The electrician takes this cover off to connect the power cables and to measure the DC link. Behind it are terminals at up to 707 V, so it must need a screwdriver, and it must be earthed.

Take x from the middle of the case, z from its lower edge and depth from the plane of the cover seats.
- The seats have M4 nuts at x ±221.5, z 11 and 226.
- The box behind them is 461 mm wide outside and 458 mm inside.
- On its left side a round rubber cap, 76 mm across, is centred at z 159 and depth 50.8. It stands 11 mm out and stays in place.
- Another cover begins at z 238.3. The seats are interrupted from z 234 to 242.
- Cables come in from below z 0, so nothing may reach under the case.
- A warning label, 62 × 86 mm, needs a flat field centred at x -138, z 191.

We make 2,000 a year. The cabinet is shaken at 10 to 55 Hz, in air up to 50 °C.

An earthed cover over live terminals is best made of steel: here 1.2 mm DC01, laser-cut, bent and powder-coated. The screw seats stay free of powder, so the screws also earth it.

The sides are folded back into lips that pass the box with 0.8 mm to spare. Their depth is set by the rubber cap, whose rim begins 12.8 mm behind the seats. A lip 12 mm deep overall reaches 10.8 mm and leaves 2 mm.

The upper edge is folded in by 9 mm. This stiffens the long edge at the seam, and the fold passes through the break in the seats. It leaves a seam of 0.6 mm to the cover above. The lower edge stays flat and ends level with the case, out of the cables' way.

The face has no openings except four screw holes, so the label has its flat field. The holes are 5.5 mm for M4, because the errors of several bent parts add up between cover and nuts.

The part in CadQuery (millimetres):

```python
"""Terminal cover, lying on its back: the height z runs along Y, and Z runs forward from the plane of the seats, against the depth."""

import cadquery as cq

OVERSIZE = {4: 5.5, 6: 7.5}  # holes that take up the errors of several bends and joints
WIDTH = 465
COVER_T = 1.2
SEAM_Z, SEAM_GAP, COVER_LIP = 238, 0.6, 12
RETURN_LIP = 9
RELIEF = 1.5  # where two folds meet at the seam
SEAT_X = 221.5
LOW_SCREW_Z = (11, 226)
LOWER_SCREWS = [(x, y) for y in LOW_SCREW_Z for x in (-SEAT_X, SEAT_X)]


def flange(plane, at, lip, t):
    """The section of a flange folded down from a plate lying on Z = 0, its outside at `at`, with inside radius t."""
    bend = at - 2 * t
    return (
        cq.Workplane(plane)
        .moveTo(bend, t)
        .threePointArc((bend + 2 * t * 0.5**0.5, -t + 2 * t * 0.5**0.5), (at, -t))
        .lineTo(at, t - lip)
        .lineTo(at - t, t - lip)
        .lineTo(at - t, -t)
        .threePointArc((bend + t * 0.5**0.5, -t + t * 0.5**0.5), (bend, 0))
        .close()
    )


COVER_X = WIDTH / 2 - 2 * COVER_T  # where the side bends begin
RETURN_X = COVER_X - RELIEF

head = SEAM_Z - SEAM_GAP / 2
plate_y = head - 2 * COVER_T

plate = (
    cq.Workplane("XY")
    .moveTo(0, plate_y / 2)
    .rect(2 * COVER_X, plate_y)
    .pushPoints(LOWER_SCREWS)
    .circle(OVERSIZE[4] / 2)
    .extrude(COVER_T)
)
side = flange("XZ", WIDTH / 2, COVER_LIP, COVER_T).extrude(-head)
top = flange("YZ", head, RETURN_LIP, COVER_T).extrude(RETURN_X, both=True)

result = plate.union(side).union(side.mirror("YZ")).union(top)
```
